This part closes the greased reducer of a robot's wrist on its input side and carries the input shaft. Datum: the reducer's rear face, z outward, x along the forearm.
- Reducer: 68 mm flange, eight M3 on a 61 mm circle, the first 22.5° from x, the screws passing on into the forearm. A 40 mm spigot stands 1.3 mm proud. An O-ring of 46 mm bore lies in its face.
- Shaft: 8 mm, 5,200 rpm, in an 8 × 16 × 4 bearing at z = 0.9 to 4.9. The bearing slides, with a spring washer that needs 0.6 mm behind it.
- Outside that, an 8 × 12 × 3 shaft seal.
- The belt pulley, 22 mm across, begins at z = 9. The belt runs toward -x, with 20 mm free between its runs.
- A grease nipple (M6, 15 mm coupler) and an M4 drain.
- An outer cover is held by an M3 screw at x = 23.5; it rests at z = 6.5.
- 1,000 a year.

Axial room is the problem: bearing, spring and seal must all fit within 9 mm. I stack them in one stepped bore: 16 mm from z = 1.5 to 5.5, then 12 mm for the seal up to 8.5. That leaves 0.5 mm to the pulley. Only a 22 mm nose stands so high; the rest stops at 6.5, level with the outer cover's seat.

The part is turned from 6061-T6. The recess for the reducer's spigot and the bearing seat are cut in one chucking, so the shaft runs true to the gear. The face round the recess is left plain for the O-ring.

The rim is 3.5 mm thick. M3 heads, 3 mm high, then end level with the cap's top. The nipple stands at x = -19, between the belt's runs, where a 15 mm coupler just clears the pulley. The drain is on the other side of the shaft, at x = 16, and the cover's thread lies beyond it.

CAD program (build123d, mm):

```python
"""J5 bearing cap."""

import math
from collections import namedtuple
from build123d import *

LEAD = 0.5  # lead-in chamfer
Thread = namedtuple("Thread", "pitch core clear head key")
METRIC = {3: Thread(0.5, 2.5, 3.4, 5.5, 2.5), 4: Thread(0.7, 3.3, 4.5, 7, 3), 5: Thread(0.8, 4.2, 5.5, 8.5, 4),
          6: Thread(1, 5, 6.6, 10, 5), 8: Thread(1.25, 6.8, 9, 13, 6), 16: Thread(1.5, 14.5, 16.2, 24, 14)}
Gear = namedtuple("Gear", "size ratio body flange flange_top seat length pilot pilot_h pcd n m out out_pcd out_n out_m centre bore pin grams")
J5_GEAR = Gear(14, 50, 54, 68, 22, 26.5, 26.5, 40, 1.5, 61, 8, 3, 32, 23, 6, 4, 11, 8, 3, 420)
Bearing = namedtuple("Bearing", "bore outside width")
BEARINGS = {"685": Bearing(5, 11, 5), "688": Bearing(8, 16, 5), "688 open": Bearing(8, 16, 4), "6900": Bearing(10, 22, 6),
            "6806": Bearing(30, 42, 7), "6810": Bearing(50, 65, 7), "6820": Bearing(100, 125, 13)}
SHAFT_SEALS = {"J3 input seal": Bearing(12, 22, 4), "J5 input seal": Bearing(8, 12, 3), "Cross shaft seal": Bearing(10, 17, 3)}
FORK_LAND = 52
FORK_FLOOR = 41
TIP_SCREW = (23.5, 0)  # goes into the J5 bearing cap
J5_GREASE = (-19, 16)  # nipple and drain in the bearing cap
J5_OUTPUT = FORK_FLOOR - J5_GEAR.flange_top
Holes = namedtuple("Holes", "places d depth kind")  # kind: drill, ream, sink (flat floor), tap (blind), thread (through) or back (a seat on a wall's far side)
Bore = namedtuple("Bore", "place steps")  # steps from the mouth: (diameter, depth) or (diameter, depth, fit)
Pocket = namedtuple("Pocket", "place corners depth")
Slot = namedtuple("Slot", "place length width depth")  # round-ended, along the place's x
Groove = namedtuple("Groove", "place radius start end width depth")  # an arc about the place, between the middles of its round ends
Skim = namedtuple("Skim", "place corners")  # all above this plane is faced off


def facing(at, out, x_dir=(1, 0, 0)):
    return Location(Plane(origin=at, x_dir=x_dir, z_dir=out))


def above(z, x=0, y=0):
    return Location((x, y, z))


def below(z, x=0, y=0):
    return facing((x, y, z), (0, 0, -1))


def spots(side, level, points):
    return [side(level, *point) for point in points]


def polar(pcd, n, start=0):
    return around(pcd, [start + 360 * k / n for k in range(n)])


def around(pcd, angles):
    return [(pcd / 2 * math.cos(math.radians(a)), pcd / 2 * math.sin(math.radians(a))) for a in angles]


def flange_bolts(gear):
    return polar(gear.pcd, gear.n, 180 / gear.n)


def clear(m):
    return METRIC[m].clear


def grown(corners, by):
    return [(x, y, r + by) for x, y, r in corners]


def arcs(corners):
    """Start, middle and end of the arc at each corner of an outline, and its radius."""
    normals = [math.atan2(b[1] - a[1], b[0] - a[0]) - math.acos((a[2] - b[2]) / math.dist(a[:2], b[:2])) for a, b in zip(corners, [*corners[1:], corners[0]])]
    found = []
    for k, (x, y, r) in enumerate(corners):
        start = normals[k - 1]
        turn = (normals[k] - start) % math.tau if r > 0 else -((start - normals[k]) % math.tau)
        found.append((*[(x + r * math.cos(start + f * turn), y + r * math.sin(start + f * turn)) for f in (0, 0.5, 1)], r))
    return found


def outline(corners, grow=0):
    with BuildSketch() as sketch:
        if len(corners) == 1:
            with Locations(corners[0][:2]):
                Circle(corners[0][2] + grow)
        else:
            bends = arcs(grown(corners, grow))
            with BuildLine():
                for before, (start, middle, end, _) in zip([bends[-1], *bends], bends):
                    Line(before[2], start)
                    ThreePointArc(start, middle, end)
            make_face()
    return sketch.sketch


def prism(corners, place, z0, z1, grow=0, draft=0):
    """An outline carried from z0 to z1 along a place's axis. It has its size at z = 0 and narrows outward by the draft."""
    ends = [place * Pos(0, 0, z) * outline(corners, grow - draft * z).face() for z in (z0, z1)]
    with BuildPart() as solid:
        if draft:
            loft(ends, ruled=True)
        else:
            extrude(ends[0], z1 - z0, dir=place.z_axis.direction)
    return solid.part


def broken(profile):
    """A half section (diameter, z) with its chamfers, given as a third figure, drawn out."""
    points = []
    for k, (d, z, *edge) in enumerate(profile):
        for other in (profile[k - 1], profile[(k + 1) % len(profile)]) if edge else ():
            f = edge[0] / math.hypot((other[0] - d) / 2, other[1] - z)
            points.append((d + (other[0] - d) * f, z + (other[1] - z) * f))
        if not edge:
            points.append((d, z))
    return points


def turned(profile):
    with BuildPart() as solid:
        with BuildSketch(Plane.XZ):
            with BuildLine():
                Polyline(*[(d / 2, z) for d, z in broken(profile)], close=True)
            make_face()
        revolve(axis=Axis.Z)
    return solid.part


def pillars(places, d, z0, z1, draft=0):
    pillar = turned([(0, z0), (d - 2 * draft * z0, z0), (d - 2 * draft * z1, z1), (0, z1)])
    return [place * pillar for place in places]


def drilled_depth(holes):
    return holes.depth + {"tap": 2 * METRIC.get(holes.d, METRIC[3]).pitch, "ream": 1}.get(holes.kind, 0)


def waste(feature):
    """What a machined feature takes away."""
    if isinstance(feature, Skim):
        return pillars([feature.place], 900, 0, 10)
    if isinstance(feature, Pocket):
        return [prism(feature.corners, feature.place, -feature.depth, 1)]
    if isinstance(feature, Slot):
        reach = (feature.length - feature.width) / 2
        return [prism([(x, 0, feature.width / 2) for x in (reach, -reach)], feature.place, -feature.depth, 1)]
    if isinstance(feature, Groove):
        place, r, start, end, width, depth = feature
        with BuildPart() as groove:
            with BuildSketch():
                with BuildLine(mode=Mode.PRIVATE):
                    middle = CenterArc((0, 0), r, start, end - start)
                SlotArc(middle, width)
            extrude(amount=depth, both=True)
        return [place * groove.part]
    if isinstance(feature, Bore):
        profile, top = [(0, 0)], 0
        for d, depth, *fit in feature.steps:
            profile += [(d + 2 * LEAD, top), (d, top - LEAD)] if fit else [(d, top)]
            profile.append((d, top := -depth))
        return [feature.place * turned([*profile, (0, top)])]
    d, depth = feature.d, feature.depth
    core = {"tap": METRIC.get(d, METRIC[3]).core, "ream": d - 0.2}.get(feature.kind)
    runout = [(core, -depth), (core, -drilled_depth(feature))] if core else []
    mouth = [(d + 0.6, 0), (d, -0.3)] if feature.kind == "ream" else [(d, 0)]
    hole = turned([(0, 0), *mouth, (d, -depth), *runout, (0, -drilled_depth(feature))])
    return [place * hole for place in feature.places]


def machine(features):
    """Cuts faces, then seats, then holes from the part being built."""
    for kinds in (Skim, (Bore, Pocket, Slot, Groove), Holes):
        if cuts := [solid for feature in features.values() if isinstance(feature, kinds) for solid in waste(feature)]:
            add(cuts, mode=Mode.SUBTRACT)


def grease_ports(places, top):
    """Through a bearing cap. Old grease leaves by the drain while its plug is out."""
    return {name: Holes([above(top, x)], m, top, "thread") for name, x, m in zip(("grease nipple", "drain"), places, (6, 4))}


SMALL = BEARINGS["688"]
J5_SEAT = J5_OUTPUT + J5_GEAR.seat
J5_CAP_RIM = 3.5
J5_CAP_TOP = FORK_LAND - J5_SEAT
J5_CAP_NOSE = J5_CAP_TOP + 2
J5_INPUT_SEAL = SHAFT_SEALS["J5 input seal"]
J5_LIP = J5_CAP_NOSE - J5_INPUT_SEAL.width
J5_CAP_PROFILE = [(J5_GEAR.pilot, 0, 0.3), (J5_GEAR.flange, 0, 0.3), (J5_GEAR.flange, J5_CAP_RIM, 0.3), (J5_GEAR.body, J5_CAP_RIM), (J5_GEAR.body, J5_CAP_TOP, 0.3),
                  (22, J5_CAP_TOP), (22, J5_CAP_NOSE, 0.3), (J5_INPUT_SEAL.outside, J5_CAP_NOSE, 0.3), (J5_INPUT_SEAL.outside, J5_LIP), (SMALL.outside, J5_LIP),
                  (SMALL.outside, J5_GEAR.pilot_h, 0.3), (J5_GEAR.pilot, J5_GEAR.pilot_h)]
J5_CAP_CUTS = {
    "reducer screws": Holes(spots(below, 0, flange_bolts(J5_GEAR)), clear(J5_GEAR.m), J5_CAP_RIM, "drill"),
    "cover screw": Holes([above(J5_CAP_TOP, *TIP_SCREW)], 3, 4, "tap"),
    **grease_ports(J5_GREASE, J5_CAP_TOP),
}
profile = J5_CAP_PROFILE
features = J5_CAP_CUTS

with BuildPart() as piece:
    add(turned(profile))
    machine(features or {})

result = piece.part
```
